Parts hang in cloth pockets on a cart. Loaded shelves sag and pull the outer cloth wall inward, and at each shelf a steel rod outside the wall resists this. The sleeve ties the wall to its rod.

From the wall's outer face, at shelf height:
- The wall is 1 mm coated cloth, 890 mm wide, and can be sewn.
- The rod is 12 mm across. Its axis runs level, 13.2 mm out from the wall.
- The rod's racks have their inner faces at 424 mm on either side of the middle.
- Just inside one rack, a pin 3 mm across and 18 mm long stands upright through the rod and keeps it in place. The pin's near side is 420.7 mm from the middle. It is fitted after the rod.
- Pull: up to 100 N, spread along the rod.
- The rod is pushed in from one side after the pockets are hung, and must come out again for washing.
- Quantity: 800 a year.

Cloth sewn to cloth spreads the pull along the whole wall. I cut a strip of the same coated fabric, 1 mm thick, and form it hot round a mandrel so that the loop stays open while the rod is threaded.

The rod's far side stands 19.2 mm from the wall. Less one ply, that gives a loop 18.2 mm across inside. The 12 mm rod slides in with 6 mm to spare, and the loop bears on its outer side as soon as the wall pulls.

After going round the rod, the strip turns up against its own tail. This makes a lap 25 mm high with both plies lying on the wall, wide enough to sew through. The sleeve is 840 mm long and stops 4 mm short of each rack. At the rack with the pin, that leaves 0.7 mm between sleeve and pin, so the sleeve must not be cut longer. The seam carries 100 / 840 = 0.12 N per mm.

The part in FreeCAD (millimetres):

```python
"""Rod sleeve. Goes round its rod and back onto its own tail; both plies of that lap are sewn to the wall.
The wall's outer face is y = -0.5, the rod lies toward +y, and z = 0 is shelf height."""

import math
import FreeCAD as App
import Part
from FreeCAD import Vector

CLOTH_T = 1
SLEEVE_PLAY = 0.1
SLEEVE_LAP = 25
LOOP_D = 18
LOOP_L = 840
X = Vector(1, 0, 0)
SIDES = (-1, 1)


def band(start, heading, moves, t):
    """The section of a strip t thick. Its middle runs from start: a number is a straight, a pair a bend of (degrees to the left, inner radius)."""
    spot, way, flanks = start, App.Rotation(X, heading).multVec(Vector(0, 1, 0)), ([], [])
    ends = [spot + X.cross(way) * (side * t / 2) for side in SIDES]
    caps = [Part.LineSegment(*ends).toShape()]
    for move in moves:
        if isinstance(move, tuple):
            angle, r = move
            pivot = spot + X.cross(way) * math.copysign(r + t / 2, angle)
            half, full = App.Rotation(X, angle / 2), App.Rotation(X, angle)
            for k, p in enumerate(ends):
                ends[k] = pivot + full.multVec(p - pivot)
                flanks[k].append(Part.Arc(p, pivot + half.multVec(p - pivot), ends[k]).toShape())
            spot, way = pivot + full.multVec(spot - pivot), full.multVec(way)
        else:
            for k, p in enumerate(ends):
                ends[k] = p + way * move
                flanks[k].append(Part.LineSegment(p, ends[k]).toShape())
            spot = spot + way * move
    caps.append(Part.LineSegment(*ends).toShape())
    return Part.Face(Part.Wire([caps[0], *flanks[0], caps[1], *reversed(flanks[1])]))


NECK_R = 1.5 * CLOTH_T

r = LOOP_D / 2 + SLEEVE_PLAY
tail, back = SLEEVE_LAP + r + CLOTH_T / 2 + NECK_R, r - CLOTH_T / 2 - NECK_R - SLEEVE_PLAY
section = band(Vector(-LOOP_L / 2, 0, tail), -90, [tail, (270, r), back, (-90, CLOTH_T), SLEEVE_LAP], CLOTH_T)
sleeve = section.extrude(Vector(LOOP_L, 0, 0))

result = sleeve
Part.show(result)
```
